- Closes one open end of a belt guard in an engine bay; the other end takes the same piece.
- Measure heights from the cradle that the guard stands on, and widths inward from the guard's outer face.
- The guard is 3 mm sheet: an outer wall, a top whose outer face is 455 mm up and which reaches 77 mm inward, and a 3 mm foot flange on the cradle.
- Two tapped M8 tabs sit flush with the guard's end, 17 mm in, at heights of 145 and 385 mm.
- At the front end a mounting plate for the pump stands 82 mm in; at the rear end the engine's housing stands 92 mm in.
- The belt runs between 17 and 67 mm in. Fingers must not reach it from the end.
- It comes off with hand tools when the belt is changed.
- Vibration, oil mist, engine heat. 20 a year.

As the belt has to be reached, the cap is a flat plate on two M8 bolts, not a welded end. I laser-cut it from 3 mm S235. It carries no load, and this matches the guard's own sheet.

It covers the guard's whole end: 77 mm wide, and 452 mm high from the top of the foot flange to the guard's top. The inner edge stops 5 mm short of the pump's plate, which leaves only a narrow gap and still lets the cap lift out. Above that plate, and at the rear, where the gap to the engine's housing is 15 mm or more, a finger could still enter from inside the bay. The belt runs only 10 mm from the cap's inner edge, so the cap alone does not keep fingers off it. I therefore ask the engine bay's designer for a fixed wall of 3 mm sheet beside the belt, its outer face 82 mm in, level with the pump's plate. It must fill all that this plate leaves open between the two caps, from the cradle to the guard's top, with a 100 mm hole round the engine's shaft: the pulley's hub, 90 mm across, turns only 2 mm from the wall's outer face and must not rub on it. The engine's housing, 7 mm behind the wall, covers this hole. The wall has to be bolted on, not welded: the engine slides in from the rear with its shaft across the wall's place, so the wall goes on after the engine and before the pulley. The gap beside the cap is then 5 mm at both ends, and the belt lies at least 10 mm from it, as ISO 13857 asks behind a slot of up to 6 mm. Without the wall fingers can reach the belt, and the engine must not run.

The two 9 mm holes give the M8 bolts some play, so the cap fits a welded guard that is slightly out of true. Corners of 7 mm spare the fitter's hands. The outline is symmetrical from front to back, so one flat piece serves both ends.

The part in build123d (millimetres):

```python
"""Guard cap.

x points outward, with the guard's outer face at 402; z points up, with the cradle's top at 295.
"""

import math
from functools import cache
from build123d import *

CLEAR = {3: 3.4, 4: 4.5, 5: 5.5, 6: 6.6, 8: 9, 10: 11, 12: 13.5, 16: 17.5}
FLOOR_Z = 205
BELLY_T = 8
BEARER = (860, 80, 20)
ENGINE_MOUNTS = (350, 75, 50)  # x, diameter, height
TAB = (28, 70)
TUB_FLOOR = FLOOR_Z + BELLY_T
CRADLE_Z = TUB_FLOOR + BEARER[2] + ENGINE_MOUNTS[2]
CRADLE_T = 12
CRADLE_TOP = CRADLE_Z + CRADLE_T
GUARD = [(365, CRADLE_TOP), (402, CRADLE_TOP), (402, 750), (325, 750)]
GUARD_T = 3
GUARD_TAB_X, GUARD_TABS = GUARD[1][0] - GUARD_T - TAB[0] / 2, (440, 680)


def outline(points):
    """A face through the corners; a third number rounds its corner."""
    corners = []
    for before, here, after in zip([points[-1], *points], points, [*points[1:], points[0]]):
        p = Vector(here[:2])
        if len(here) > 2 and here[2]:
            a, b = (Vector(before[:2]) - p).normalized(), (Vector(after[:2]) - p).normalized()
            half = math.acos(a.dot(b)) / 2
            reach = here[2] / math.tan(half)
            corners.append((p + a * reach, p + (a + b).normalized() * (here[2] / math.sin(half) - here[2]), p + b * reach))
        else:
            corners.append((p,))
    edges = []
    for corner, following in zip(corners, [*corners[1:], corners[0]]):
        if len(corner) == 3:
            edges.append(Edge.make_three_point_arc(*corner))
        if (following[0] - corner[-1]).length > 1e-6:
            edges.append(Edge.make_line(corner[-1], following[0]))
    return Face(Wire(edges))


def holes(diameter, *points):
    with Locations(*points):
        Circle(diameter / 2, mode=Mode.SUBTRACT)


@cache
def make_guard_cap():
    (inner, top), outer, foot = GUARD[-1], GUARD[1][0], CRADLE_TOP + GUARD_T
    with BuildPart() as cap:
        with BuildSketch(Plane.XZ):
            add(outline([(*p, 7) for p in ((inner, foot), (outer, foot), (outer, top), (inner, top))]))
            holes(CLEAR[8], *[(GUARD_TAB_X, z) for z in GUARD_TABS])
        extrude(amount=GUARD_T / 2, both=True)
    return cap.part


result = make_guard_cap()
```
